We need a side flange for a mesh coil on an unwinder, one at each end of the coil. It keeps the inner turns from creeping sideways as the coil turns slowly.

It mounts on a hub with a 45 mm spigot. Behind the spigot is a 75 mm shoulder with four M5 threads on a 60 mm circle. The coil's core has a 75 mm bore, and a full coil is 400 mm across and weighs 100 kg. The hubs carry that weight, so the flange sees only light side pushes.

The operator lifts shaft, hubs and flanges out together at each coil change, and handles the outer side. Keep it light and free of projections. 40 a year.

A flange as large as the coil would weigh about 6 kg in 6 mm steel. At 200 mm it weighs about 1.4 kg and still covers 62 mm beyond the core's bore, which takes in the inner turns.

It is laser cut from 6 mm S235, drilled in a jig and zinc plated. Laser cutting leaves the rim's edges sharp, and they could cut the operator's hands at a coil change, so both are broken by 0.5 mm before plating. The 45.3 mm bore brings it to within 0.15 mm of the spigot's centre. The four countersunk heads then centre it as they clamp, so the jig locates from the bore.

The screws are countersunk from the outer side. An M5 head needs 3.1 mm of depth, which leaves about half of the plate beneath it, and the face that the operator handles stays flush.

The model, in build123d:

```python
"""Coil disc."""

import math
from build123d import *

Z = Vector(0, 0, 1)
ORIGIN = Vector(0, 0, 0)
CLEAR = {4: 4.5, 5: 5.5, 6: 6.6, 8: 9, 10: 11, 12: 13.5}
DISC_D = 200
DISC_T = 6
DISC_SCREWS = 60
RIM_BREAK = 0.5  # the operator handles the rim


def facing(point, way, x_dir=None):
    """A place whose z points along way."""
    return Location(Plane(Vector(point), x_dir=x_dir, z_dir=way))


def grid(across, along, x=0, y=0):
    return [(x + i * across / 2, y + j * along / 2) for i in (-1, 1) for j in (-1, 1)]


def pegs(points, way, d, length, mode=Mode.ADD):
    with Locations(*[facing(p, way) for p in points]):
        Cylinder(d / 2, length, align=(Align.CENTER, Align.CENTER, Align.MIN), mode=mode)


def drilled(points, way, d, depth):
    pegs(points, way, d, depth, Mode.SUBTRACT)


def countersunk(points, way, d, depth):
    """Clearance holes for ISO 10642 screws."""
    drilled(points, way, CLEAR[d], depth)
    with Locations(*[facing(p, way) for p in points]):
        Cone(1.12 * d, d / 2, 0.62 * d, align=(Align.CENTER, Align.CENTER, Align.MIN), mode=Mode.SUBTRACT)


def bolt_circle(d):
    return grid(d / math.sqrt(2), d / math.sqrt(2))


with BuildPart() as disc:
    pegs([ORIGIN], Z, DISC_D, DISC_T)
    chamfer(disc.edges().filter_by(GeomType.CIRCLE), RIM_BREAK)
    drilled([ORIGIN], Z, 45.3, DISC_T)
    countersunk([(*p, DISC_T) for p in bolt_circle(DISC_SCREWS)], -Z, 5, DISC_T)

result = disc.part
```
